Design the insulation between the copper and the iron in one slot of a 200 V motor stator.
- The slot is 140 mm long. Measured from the stator's axis, it is 4.0 mm wide at radius 50.2 mm and widens outward between straight sides, 10° apart, to a round bottom of 3.35 mm radius about a centre at 66 mm. Toward the bore it narrows to a 2.6 mm mouth.
- Sheet edges may stray 0.1 mm into the slot.
- Coils are wound in after this part is in place. They start to bend 3.5 mm beyond each end of the iron.
- A separate closing strip then slides in on the bore side, and reaches out to radius 53.4 mm. The two must overlap by at least 2 mm.
- The winding is class F and is varnished afterwards.
- 108,000 a year.

Copper needs every bit of the slot, so the insulation should be thin, and should hold itself against the iron while the coil goes in. I use 0.25 mm polyester film, as a class F laminate with fleece. It is cut on a steel-rule die and folded hot into a U, and it springs open against the teeth.

The U follows the slot 0.12 mm inside the nominal walls, which covers the stray sheet edges; varnish fills what remains. Its open side faces the bore, so the turns enter freely.

The legs run up to radius 50.2 mm, right under the tooth tips. The closing strip comes out to 53.4 mm, so the two overlap by 3.2 mm and no wire sees bare iron between them.

The liner is 146 mm long. The 3 mm at each end keeps the copper off the stack's edge, and stops 0.5 mm before the coils bend.

CAD program (build123d, mm):

```python
"""Slot liner."""

from math import cos, pi, sin, tan
from build123d import *

STACK = 140
SLOTS = 36
SLOT_TOP = 50.2
SLOT_CENTRE = 66
TOOTH = 4.8
LINER = 0.25
LINER_CUFF = 3
HALF_PITCH = pi / SLOTS


def slot_half_width(x, inset=0):
    return x * tan(HALF_PITCH) - (TOOTH / 2 + inset) / cos(HALF_PITCH)


def slot_round(centre, inset=0):
    """The radius of the circle about that centre which touches both teeth."""
    return centre * sin(HALF_PITCH) - TOOTH / 2 - inset


def slot_room(start, inset=0, centre=SLOT_CENTRE):
    """The room between two parallel-sided teeth, from the radius start to a round end about centre."""
    r = slot_round(centre, inset)
    side = (centre - r * sin(HALF_PITCH), r * cos(HALF_PITCH))
    with BuildSketch() as room:
        with BuildLine():
            Polyline(side, (start, slot_half_width(start, inset)), (start, -slot_half_width(start, inset)), (side[0], -side[1]))
            ThreePointArc((side[0], -side[1]), (centre + (r if centre > start else -r), 0), side)
        make_face()
    return room.sketch


LINER_LONG = STACK + 2 * LINER_CUFF
LINER_PLAY = 0.12  # stacking allowance of the sheets, which the varnish fills

with BuildPart() as liner:
    with BuildSketch():
        add(slot_room(SLOT_TOP, LINER_PLAY))
        add(slot_room(SLOT_TOP - 1, LINER_PLAY + LINER), mode=Mode.SUBTRACT)
    extrude(amount=LINER_LONG)

result = liner.part
```
